A pin on which a 12-tooth plastic gear turns, in a toy robot's drive. Each robot has two, in different hosts, and one design should fit both: 400,000 a year.

- Gear: bore 1.26 mm, 3.9 mm long, with a recess 2.2 mm across and 0.8 mm deep at its outer end.
- Host A, a plastic arm: a 0.9 mm hole, 1.85 mm deep, in a flat face on which the gear rests. A coil spring, 1.4 mm inside and 1.7 mm outside, must be held at 1.6 mm length between the gear's recess and the pin's end.
- Host B, a plastic housing: a 1.26 mm hole, 1.3 mm deep, then 0.9 mm for another 1.65 mm, right through the wall; outside, 1.4 mm is free before a wheel's tyre. The gear needs 0.15 mm of play at each end and no spring.
- In host A, tooth forces of 2.5 N each act up to 2.4 and 3.8 mm from the face.
- Fitted by hand press; it must not work loose.

Both hosts ask for the same length under the head. In the arm it is 1.6 mm of spring and 3.9 mm of gear; in the housing, 3.9 mm of gear, 0.3 mm of play and 1.3 mm of hole. Both make 5.5 mm.

The shank is 1.2 mm, which runs in the gear with 0.06 mm of play. A 2 mm head, 0.5 mm thick, holds the spring and also fits inside the gear's recess.

The tail is thinner, 0.9 mm, and knurled up to 1.0 mm. It passes the gear's bore freely, then bites in the plastic. The step between tail and shank stops the press at the right depth, so the worker needs no gauge. The tail is 1.7 mm long: it ends 0.15 mm inside the arm's hole, and stands 0.05 mm out of the housing's, where there is room for it. If both tooth forces add up in the arm, the tail bends with 15.5 N mm / 0.072 mm³ = 215 MPa, which cold-worked stainless steel bears.

Cold heading forms head and steps from wire without chips, and the knurl is rolled afterwards. That suits 400,000 pieces far better than turning.

CAD program (build123d, mm):

```python
"""Gear pin. Its knurled tail is thinner than its shank: it passes the pinion freely, and is pressed in up to the shoulder."""

from build123d import *

KNURL = 0.1
PINION_L = 4.7
PINION_CUP = (2.2, 0.8)
DRAG_SPRING = {"wire": 0.15, "outer": 1.7, "active_coils": 3, "free_length": 2.5, "fitted_length": 1.6}  # 0.36 N
GEAR_PIN_D, GEAR_PIN_HEAD, GEAR_PIN_TAIL, GEAR_PIN_POINT = 1.2, (2, 0.5), (0.9, 1.7), 0.4
GEAR_PIN_L = DRAG_SPRING["fitted_length"] + PINION_L - PINION_CUP[1]  # from its head to the shoulder that stops the press


def gear_pin_outline():
    (head, h), (tail, tail_l), r = GEAR_PIN_HEAD, GEAR_PIN_TAIL, GEAR_PIN_D / 2
    knurl, end = (tail + KNURL) / 2, GEAR_PIN_L + tail_l
    return [(0, -h), (head / 2 - 0.1, -h), (head / 2, -h + 0.1), (head / 2, 0), (r, 0), (r, GEAR_PIN_L), (knurl, GEAR_PIN_L), (knurl, end - GEAR_PIN_POINT), (tail / 2 - 0.1, end), (0, end)]


with BuildPart() as pin:
    with BuildSketch(Plane.XZ):
        Polygon(*gear_pin_outline(), align=None)
    revolve(axis=Axis.Z)

result = pin.part
```
